This part holds 384 liquid samples, 200 µL each with 3 mm free under a seal; the last 5 µL must stand 1 mm deep. We need 500,000 a year, below $0.60 each.

Datum: centre of the resting plane. The base is 127.76 x 85.48 mm, unbroken, with a flange 2.41 mm high and at least 1.27 mm wide. Pipettes enter on a 24 x 16 grid at 4.5 mm, first well at X -51.75, Y +33.75. From Z 3 up, lids allow 124.5 x 82.3 mm; the top may reach Z 28.

Film or foil closes every well on rims at least 0.7 mm wide, under 440 N at 170 °C. A flat centrifuge carrier supports the full part at 4,000 g, about 6.4 kN. Identical parts stack on its top, shifting at most 0.5 mm. It meets DMSO, bleach, -80 °C and a 121 °C autoclave.

Autoclaving, DMSO and the price point to medical polypropylene, injection moulded in one piece with a straight pull.

Square 3.7 mm mouths leave 0.8 mm rims. At 21 mm deep with 0.5° draft, each well holds 247 µL, so 200 µL stands 3.5 mm below the seal. A 45° pyramid floor keeps 5 µL about 1.35 mm deep. The underside follows it, which holds the floor at 0.9 mm.

A 1.3 mm deck and sixteen ribs tie the well block to a hollow skirt. The ribs run on under the wells and stop 0.6 mm above the base. In a centrifuge the block sags onto the carrier there, so the skirt does not carry everything; this needs a spin test. A recess of the same 0.6 mm drops over the deck below, with just under 0.2 mm of play a side.

Four gates under divider crossings keep flow paths short, so the long well pins load evenly. Their trimmed stubs stay above the well tips.

The part in CadQuery (millimetres):

```python
"""Plate."""

import cadquery as cq
from math import radians, sqrt, tan

FOOT_L, FOOT_W, FOOT_H, FOOT_R = 127.76, 85.48, 2.41, 3.18
RECESS_H, STACK_PLAY = 0.6, 0.2  # stacking recess over the deck of the plate below
DECK_L, DECK_W, DECK_R = 123, 81, 1.7
HEIGHT = 24.9
WALL = 1.3
DRAFT, SKIRT_DRAFT = 1, 1.5  # the skirt thickens downward, and its outside stands on the foot
EDGE_R = 0.3
CORNER_CUT, CORNER_DEPTH = 8, 7  # two cut corners tell which way round the plate lies
COLUMNS, ROWS, PITCH = 24, 16, 4.5
MOUTH, WELL_R = 3.7, 0.4
WELL_DEPTH, WELL_DRAFT = 21, 0.5  # 200 microlitres and headroom under a seal
V_ANGLE, V_FLAT = 45, 0.4  # pyramid floor
FLOOR, TIP_BASE, TIP_H = 0.9, 4, 1.4  # the underside follows each floor
BLOCK_RIM, BLOCK_R, BLOCK_Z = 0.8, 1.4, 1.7
RIB_ROOT, RIB_DRAFT = 1.4, 0.5
SIDE_RIBS, SIDE_RIB_PITCH = 5, 5 * PITCH
END_RIBS, END_RIB_PITCH = 3, 6 * PITCH
RIB_Z = RECESS_H  # the ribs run on under the wells, and come down on a centrifuge's flat carrier
GATE_D, GATE_DRAFT = 2, 3
GATE_PITCH_X, GATE_PITCH_Y = 14 * PITCH, 8 * PITCH
TRIM_D, TRIM_ANGLE = 3, 118
GRID_L, GRID_W = COLUMNS * PITCH, ROWS * PITCH
DECK_Z = HEIGHT - WALL
APEX_Z = HEIGHT - WELL_DEPTH
TIP_Z = APEX_Z - FLOOR
VALLEY_Z = TIP_Z + TIP_H


def facing_down(z):
    """A workplane at height z that extrudes downward."""
    return cq.Workplane(cq.Plane((0, 0, z), (1, 0, 0), (0, 0, -1)))


def hanging(length, width, top, depth, taper, radius=0):
    """A rectangular block that hangs from the height top and narrows downward."""
    block = facing_down(top).rect(length, width).extrude(depth, taper=taper)
    if radius:
        block = block.edges("not #Z").fillet(radius)
    return block


def standing(length, width, radius, height, taper):
    """A block with round corners that stands on the ground and narrows upward."""
    outline = cq.Sketch().rect(length, width).vertices().fillet(radius)
    return cq.Workplane("XY").placeSketch(outline).extrude(height, taper=taper)


def grid(body, x_pitch, y_pitch, columns, rows):
    """Copies of a body on a centred grid."""
    return (
        cq.Workplane("XY")
        .rarray(x_pitch, y_pitch, columns, rows)
        .eachpoint(lambda loc: body.val().moved(loc))
    )


def skirt_form(inset, draft):
    """The drafted body with its two cut corners, smaller all round by inset at the deck."""
    spread = HEIGHT * tan(radians(draft)) - inset
    side = CORNER_CUT * sqrt(2) + 2 * inset
    corner = hanging(2 * side, side, HEIGHT, CORNER_DEPTH + inset, DRAFT)
    form = standing(DECK_L + 2 * spread, DECK_W + 2 * spread, DECK_R + spread, HEIGHT - inset, draft)
    for end in (-1, 1):
        form = form.cut(
            corner.rotate((0, 0, 0), (0, 0, 1), end * 45).translate((end * DECK_L / 2, -DECK_W / 2, 0))
        )
    return form


def outside_form():
    """Foot flange, skirt and deck as one solid."""
    outside = standing(FOOT_L, FOOT_W, FOOT_R, FOOT_H, DRAFT).union(skirt_form(0, SKIRT_DRAFT))
    for level in (FOOT_H, HEIGHT):
        outside = outside.edges().filter(lambda e: abs(e.Center().z - level) < EDGE_R).fillet(EDGE_R)
    return outside


def hollow_form():
    """The room inside the skirt and under the wells, less the well block and the ribs."""
    block = hanging(GRID_L + 2 * BLOCK_RIM, GRID_W + 2 * BLOCK_RIM, DECK_Z, DECK_Z - BLOCK_Z, RIB_DRAFT, BLOCK_R)
    side_rib = hanging(RIB_ROOT, FOOT_W, DECK_Z, DECK_Z - RIB_Z, RIB_DRAFT)
    end_rib = hanging(FOOT_L, RIB_ROOT, DECK_Z, DECK_Z - RIB_Z, RIB_DRAFT)
    return (
        skirt_form(WALL, DRAFT)
        .cut(block)
        .union(standing(GRID_L, GRID_W, BLOCK_R - BLOCK_RIM, VALLEY_Z, DRAFT))
        .cut(grid(side_rib, SIDE_RIB_PITCH, 1, SIDE_RIBS, 1))
        .cut(grid(end_rib, 1, END_RIB_PITCH, 1, END_RIBS))
        .edges()
        .filter(lambda e: e.Center().z > 2 * VALLEY_Z)
        .fillet(EDGE_R)
    )


def recess_form():
    """The step inside the foot that takes the deck of the plate below."""
    return (
        standing(DECK_L + 2 * STACK_PLAY, DECK_W + 2 * STACK_PLAY, DECK_R + STACK_PLAY, RECESS_H, DRAFT)
        .faces(">Z")
        .edges()
        .fillet(EDGE_R)
    )


def well_form():
    """One well: a tapered square with round corners, ending in a pyramid."""
    spread = V_FLAT + 2 * WELL_DEPTH * tan(radians(V_ANGLE))
    return hanging(MOUTH, MOUTH, HEIGHT, WELL_DEPTH, WELL_DRAFT, WELL_R).intersect(
        hanging(spread, spread, HEIGHT, WELL_DEPTH, V_ANGLE)
    )


def gate_form():
    """What is left of one sprue: a short stub, dished by the trimming drill."""
    point = TRIM_D / 2 / tan(radians(TRIM_ANGLE / 2))
    drill = cq.Solid.makeCone(TRIM_D / 2, 0, point, pnt=cq.Vector(0, 0, TIP_Z))
    return facing_down(VALLEY_Z).circle(GATE_D / 2).extrude(TIP_H, taper=GATE_DRAFT).cut(drill)


plate = outside_form()
# Ribbed underside, stacking recess and gate marks
plate = plate.cut(hollow_form()).cut(recess_form())
plate = plate.union(grid(gate_form(), GATE_PITCH_X, GATE_PITCH_Y, 2, 2))
# Wells and their floors
tip, well = hanging(TIP_BASE, TIP_BASE, VALLEY_Z, TIP_H, V_ANGLE), well_form()
plate = plate.union(grid(tip, PITCH, PITCH, COLUMNS, ROWS))
plate = plate.cut(grid(well, PITCH, PITCH, COLUMNS, ROWS))

result = plate
```
